The hull is the sealed body of a 25 kg tethered pipe crawler that works in sewage down to 10 m, and 200 are needed a year. From the middle axle's centre (x forward, y left, z up), axles lie at x −130, 0 and 130 on both sides, each in a 24 × 6 mm bearing at |y| 39 to 45, with 67.5 mm gears from there to the side covers at |y| 54, and idler gears on 10 mm pins at x ±65. A motor unit 74 wide and 200 long, a control board and a brake resistor are screwed to a floor at z −33, a lid closes the top at z 44, the folded camera's 60 mm wide chin comes down to z 9 between x 151 and 173 and its 122 mm wide collar to z −5 from there forward, a front guard of 8 mm rod is held in the front face at y ±26, z −19.5, and the tail bracket pulls with 1 kN on four M5 screws at y ±18, z −15 and 34.

Everything that must stay in line meets in this part, so I make it in one piece, milled from a 6061-T6 block. Each gear room is cut with its bearing seats and pin holes in one set-up, which keeps the gear centres true.

The middle bay is 76 mm wide and 308 long, which takes the motor unit and the board. That leaves 7 mm of wall to each gear room. The rooms are 9 mm deep with a radius of 34.6, so the gears run 0.85 mm clear.

Water at 10 m is only 0.1 MPa and hardly stresses the floor. The floor is 11 mm thick because it holds blind M4 threads and dowel holes that must not break through to the water.

O-ring grooves are cut into the top and both sides, so lid and covers can stay flat there. A notch at the front with its floor at z 1 takes the camera's chin with 8 mm to spare. The lower ends are chamfered by 20 mm.

CAD program (CadQuery, mm):

```python
"""Hull."""

import math
import cadquery as cq

PITCH = {2: 0.4, 2.5: 0.45, 3: 0.5, 4: 0.7, 5: 0.8, 8: 1.25}
GROOVE_W = 2.1
GROOVE_DEEP = 1.15
SEAL_LAND = 2.3
LEAD_IN = 0.4
TIGHT = 0.02
SLIDE = 0.01  # over size: seats that a standing outer ring slides into
AXLE_PITCH = 130
AXLES = [(k * AXLE_PITCH, 0) for k in (-1, 0, 1)]
IDLERS = [(k * AXLE_PITCH / 2, 0) for k in (-1, 1)]
HULL_X, HULL_Y, HULL_Z, HULL_CHAMFER = (-186, 172), 54, 44, 20
BAY, BAY_FLOOR = (-172, 136, -38, 38, 9.5), -33  # x, x, y, y, corner radius
NOTCH, NOTCH_FLOOR, NOTCH_LIP_R = (147, 190, -32, 32, 6.5), 1, 0.5  # takes the chin when the lift is folded
GEAR_FLOOR, GEAR_ROOM_R, GEAR_SEAL_R = 45, 34.6, 36.7
COVER_Y = 58
COVER_SCREW_R = 40.4
INNER_BEARING_Y = 39
LID_Z = 49
COVER_KEY = 8  # the middle screws stand off centre, so that a cover fits one way only
COVER_SCREWS = [(x or COVER_KEY, s * COVER_SCREW_R) for x, _ in sorted(AXLES + IDLERS) for s in (-1, 1)] + [
    (k * (AXLE_PITCH + COVER_SCREW_R * math.cos(math.radians(30))), s * COVER_SCREW_R / 2) for k in (-1, 1) for s in (-1, 1)]
LID_SCREWS = [(x, s * 47) for x in (-165, -100, -35, 30, 95, 155) for s in (-1, 1)] + [(-180, 0), (142.4, 0)]
IDLER_PIN_Y = 40.5
FOOT_SCREWS = [(x, s * 12) for x in (-129, -116) for s in (-1, 1)]
FOOT_DOWELS = [(-130, 0), (-114, 0)]
FOOT_DOWEL_D = 6
DRIVE_BOARD_X = 176
DRIVE_BOARD_HOLES = [(x, s * 29.5) for x in (49.5, 134.5) for s in (-1, 1)]
DRIVE_BOARD_POSTS = [(DRIVE_BOARD_X - x, y) for x, y in DRIVE_BOARD_HOLES]
RESISTOR = (-25, -9)
GUARD_D = 8
GUARD_Z = -19.5
GUARD_ROOT = 26
GUARD_X = (152, 184, 360)
GUARD_SCREWS = [(162, s * GUARD_ROOT) for s in (-1, 1)]
TAIL_SCREWS = [(s * 18, z) for z in (-15, 34) for s in (-1, 1)]
SIDES = (-1, 1)  # right, left
PLANES = {"x": "YZ", "y": "XZ", "z": "XY"}
WAY = {"x": 1, "y": -1, "z": 1}  # of each plane's normal along its axis


def grown(box, by):
    return box[0] - by, box[1] + by, box[2] - by, box[3] + by, box[4] + by


def panel(x0, x1, y0, y1, radius, start, end):
    """An upright block with rounded corners."""
    return (
        cq.Workplane("XY", origin=((x0 + x1) / 2, (y0 + y1) / 2, start))
        .rect(x1 - x0, y1 - y0)
        .extrude(end - start)
        .edges("|Z")
        .fillet(radius)
    )


def across(axis, at):
    return cq.Workplane(PLANES[axis]).workplane(offset=WAY[axis] * at)


def drill(body, axis, points, d, face, end, point=False, sink=0):
    """Holes from face to end, with the drill's point, and a 90 degree countersink of that diameter."""
    depth = abs(end - face)
    way = math.copysign(1, end - face) * WAY[axis]
    profile = [(0, 0)]
    if sink:
        profile += [(sink / 2, 0), (d / 2, way * (sink - d) / 2)]
    else:
        profile += [(d / 2, 0)]
    profile += [(d / 2, way * depth), (0, way * (depth + (0.3 * d if point else 0)))]
    bit = cq.Workplane("XZ").polyline(profile).close().revolve(360, (0, 0, 0), (0, 1, 0)).val()
    bits = across(axis, face).pushPoints(points).eachpoint(lambda loc: bit.moved(loc), useLocalCoordinates=True)
    return body.cut(bits)


def seat(body, axis, points, d, face, end):
    return drill(body, axis, points, d, face, end, sink=d + 2 * LEAD_IN)


def tap(body, axis, points, size, face, tip):
    """Blind threads for screws that end at tip."""
    run_out = math.copysign(round(1.7 * PITCH[size], 1), tip - face)
    body = drill(body, axis, points, size, face, tip + run_out)
    core = round(size - PITCH[size] + 0.001, 1 if size > 3 else 2)
    return drill(body, axis, points, core, face, tip + 2 * run_out, point=True)


def ream(body, axis, points, d, face, end, under=TIGHT):
    """Blind holes for pins."""
    body = seat(body, axis, points, d - under, face, end)
    return drill(body, axis, points, d - 0.2, face, end + math.copysign(0.7, end - face), point=True)


(rear, front), low = HULL_X, HULL_CHAMFER - HULL_Z
hull = (
    cq.Workplane("XZ")
    .polyline([(rear, HULL_Z), (rear, low), (rear + HULL_CHAMFER, -HULL_Z), (front - HULL_CHAMFER, -HULL_Z), (front, low), (front, HULL_Z)])
    .close()
    .extrude(HULL_Y, both=True)
)
hull = hull.cut(panel(*BAY, BAY_FLOOR, HULL_Z))
hull = hull.cut(panel(*NOTCH, NOTCH_FLOOR, HULL_Z))
hull = (
    hull.edges("|Z")
    .edges(cq.selectors.BoxSelector((front - 1, NOTCH[2] - 1, NOTCH_FLOOR), (front + 1, NOTCH[3] + 1, HULL_Z)))
    .fillet(NOTCH_LIP_R)
)

# the groove for the lid's O-ring
groove = panel(*grown(BAY, SEAL_LAND + GROOVE_W / 2), HULL_Z - GROOVE_DEEP, HULL_Z).cut(
    panel(*grown(BAY, SEAL_LAND - GROOVE_W / 2), HULL_Z - GROOVE_DEEP, HULL_Z)
)
hull = hull.cut(groove)

for s in SIDES:  # gear rooms with their bearing seats, each packed with 25 g of lithium EP grease NLGI 1
    room = (
        across("y", s * HULL_Y)
        .slot2D(2 * (AXLE_PITCH + GEAR_ROOM_R), 2 * GEAR_ROOM_R)
        .extrude(s * (HULL_Y - GEAR_FLOOR))
    )
    outer, inner = GEAR_SEAL_R + GROOVE_W / 2, GEAR_SEAL_R - GROOVE_W / 2
    groove = (
        across("y", s * HULL_Y)
        .slot2D(2 * (AXLE_PITCH + outer), 2 * outer)
        .slot2D(2 * (AXLE_PITCH + inner), 2 * inner)
        .extrude(s * GROOVE_DEEP)
    )
    hull = hull.cut(room).cut(groove)
    hull = seat(hull, "y", AXLES, 24 + SLIDE, s * GEAR_FLOOR, s * INNER_BEARING_Y)  # bearing 6901
    hull = drill(hull, "y", AXLES, 20.5, s * GEAR_FLOOR, s * 35)
    hull = seat(hull, "y", IDLERS, 10 - TIGHT, s * GEAR_FLOOR, s * IDLER_PIN_Y)
    hull = tap(hull, "y", COVER_SCREWS, 3, s * HULL_Y, s * (COVER_Y - 10))

hull = tap(hull, "z", LID_SCREWS, 3, HULL_Z, LID_Z - 10)
hull = tap(hull, "z", FOOT_SCREWS, 4, BAY_FLOOR, BAY_FLOOR - 6)
hull = ream(hull, "z", FOOT_DOWELS, FOOT_DOWEL_D, BAY_FLOOR, BAY_FLOOR - 6)
hull = tap(hull, "z", [*DRIVE_BOARD_POSTS, RESISTOR], 3, BAY_FLOOR, BAY_FLOOR - 5.4)
hull = tap(hull, "x", TAIL_SCREWS, 5, rear, rear + 8)
hull = drill(hull, "x", [(s * GUARD_ROOT, GUARD_Z) for s in SIDES], GUARD_D + 0.2, front, GUARD_X[0], point=True)
hull = drill(hull, "z", GUARD_SCREWS, 4, NOTCH_FLOOR, GUARD_Z)
hull = drill(hull, "z", GUARD_SCREWS, 8, NOTCH_FLOOR, NOTCH_FLOOR - 10)

result = hull
```
